Swing bolts close the clamps of a pipe welding machine. Each bolt's eye turns on a pin between two plates and has to stay in the middle; this part, one on each side of the eye, sees to that.

Requirements:
- Pin: 16 mm diameter.
- Gap between the plates: 36 mm. Eye: 19 mm wide, 32 mm outside diameter.
- The 16 mm bolt must drop freely into a slot 18 mm wide, centred between the plates.
- A fixed sleeve's surface comes within 17 mm of the pin's axis.
- The bolt is swung by hand through 96 degrees. Its tension goes into the pin, not into this part.
- Mud and rain; 2,400 pieces a year.

Only light side loads reach this part, so it can be a plain ring, and the width is what matters. Two rings of 8 mm and the 19 mm eye fill 35 of the 36 mm. The bolt can then stray 0.5 mm to either side, inside the slot's 1 mm. Rings of 7 mm would let it stray 1.5 mm and catch the slot's edge.

The bore is 16.5 mm, loose on the pin, so the ring slips on during assembly and still turns when dirty. The outside is 24 mm: enough face against the eye, and 5 mm clear of the sleeve.

At 2,400 a year it is drilled and parted from 24 mm free-cutting bar, whose drawn surface stays as the outside. Tumbling takes off the burrs, and blackening gives light protection.

The part in CadQuery (millimetres):

```python
"""Eye spacer."""

import cadquery as cq

PIVOT_D = 16

bore = PIVOT_D + 0.5
outside = 24
length = 8

result = cq.Workplane("XY").circle(outside / 2).circle(bore / 2).extrude(length)
```
